Job: carry the field of a four-pole, 50 Hz motor, 3.6 mWb a pole, and hold its winding.

Inside it turns a rotor 79.4 mm across and 100 mm long, with an air gap of 0.3 mm; the core is as long as the rotor. The winding has 18 coils of 48 turns in 0.8 mm wire, one coil side to a slot, drawn in through the slot mouths. Each slot also takes a 0.25 mm lining.

Outside is an aluminium frame with a 135 mm bore and a wall of about 3.5 mm. It reaches 95 °C in service and can be heated to 200 °C for assembly. The core must pass its heat to the frame and must not turn in it under 27 N m, hot or cold. We build 30,000 a year.

Eighteen coils, one side to a slot, make 36 slots. An alternating field calls for thin sheets, so I stamp 0.5 mm M400-50A and interlock 200 of them.

The teeth are parallel and 3.5 mm wide: nine a pole over 100 mm peak at about 1.8 T, as high as I want to go. The slots end at radius 55.5, which leaves 12 mm of back iron at 1.5 T. Each slot has 67 mm² for 24 mm² of copper, so the coils draw in without force. The 2.2 mm mouth lets the wire through, and lips 1 mm thick remain to hold the slot's closure.

The outside is ground to 135.2 mm. At 95 °C the frame outgrows the steel by about 0.1 mm and half the 0.2 mm grip stays. Even then friction holds several hundred N m, so good heat contact is the real reason for the tight fit.

CAD program (CadQuery, mm):

```python
"""Stator core."""

from math import copysign, cos, pi, sin, tan
import cadquery as cq

BORE_D = 135
CORE_L = 100
STATOR_D = BORE_D + 0.2  # shrunk into the frame at 200 C; still 0.1 tight when the frame runs at 95 C
STATOR_BORE = 80
SLOTS, TOOTH, MOUTH, SLOT_R0, SLOT_CENTRE = 36, 3.5, 2.2, 41, 52.7
SLOT_LEAN = pi / SLOTS


def slot(inset=0, start=SLOT_R0, centre=SLOT_CENTRE):
    """The room on +x between two parallel teeth, smaller by inset: flat at start, round about centre."""
    r = centre * sin(SLOT_LEAN) - TOOTH / 2 - inset
    x, y = centre - r * sin(SLOT_LEAN), r * cos(SLOT_LEAN)
    neck = y - (x - start) * tan(SLOT_LEAN)
    return (
        cq.Workplane("XY")
        .moveTo(x, y)
        .lineTo(start, neck)
        .lineTo(start, -neck)
        .lineTo(x, -y)
        .threePointArc((centre + copysign(r, centre - start), 0), (x, y))
        .close()
    )


stock = 0

room = slot().extrude(CORE_L).val()
rooms = (
    cq.Workplane("XY")
    .polarArray(0, 0, 360, SLOTS)
    .eachpoint(lambda loc: room.moved(loc), combine=False)
)
mouths = (
    cq.Workplane("XY")
    .polarArray(SLOT_R0, 0, 360, SLOTS)
    .rect(4, MOUTH)
    .extrude(CORE_L)
)

core = (
    cq.Workplane("XY")
    .circle(STATOR_D / 2 + stock)
    .circle(STATOR_BORE / 2)
    .extrude(CORE_L)
    .cut(rooms)
    .cut(mouths)
)

result = core
```
